- The seat of a bracket that carries one end of a vibrating plate through rubber.
- Datum: midway between two rubber buffers under the part, 90 mm apart fore and aft. Each is 40 mm across, with an M8 stud pointing up.
- Two upright webs, 6 mm thick, stand on top, 18 mm either side of the centre line, from 79 mm in front of the datum to 78 mm behind it.
- The studs' nuts are tightened between the webs.
- Load: 700 N at each stud, up and down, 67 times a second.
- Wet concrete, hosing.
- Two per machine, 300 a year.

At 67 Hz an hour's work is 240,000 load cycles, so fatigue sets the thickness rather than the steel's strength. A stud pulls midway between webs 36 mm apart. Over a 40 mm strip of 8 mm plate, less the 9 mm hole, that bends to 700 × 36 / 4 / 331 mm³ = 19 MPa at the hole, and no more at the welds. A 5 mm plate would see 49 MPa there, too much beside a cut hole that never rests.

The width of 56 mm covers the whole buffer and leaves 7 mm outside each web for a fillet weld. The length is 158 mm, with 40 mm of metal in front of the first stud and 28 mm behind the second. The 9 mm holes give M8 studs a little freedom. It is S235 cut by laser, with 5 mm corner radii, and painted once the bracket is welded.

The part in FreeCAD (millimetres):

```python
"""Hanger foot. The brief's datum lies at x = -1010, y = 0; the front is at -x, and the underside is z = 0."""

import FreeCAD as App
import Part
from FreeCAD import Vector

RAIL_X = -1010
HANGER_T = 8
FOOT_BUFFERS = (RAIL_X - 45, RAIL_X + 45)

HANGER_TIP, HANGER_HEEL = FOOT_BUFFERS[0] - 40, FOOT_BUFFERS[1] + 28

foot = Part.makeBox(HANGER_HEEL - HANGER_TIP, 56, HANGER_T, Vector(HANGER_TIP, -28, 0))
corners = [e for e in foot.Edges if e.BoundBox.ZLength > HANGER_T / 2]
foot = foot.makeFillet(5, corners)

holes = [Part.makeCylinder(9 / 2, HANGER_T + 2, Vector(x, 0, -1)) for x in FOOT_BUFFERS]
foot = foot.cut(holes)

result = foot
Part.show(result)
```
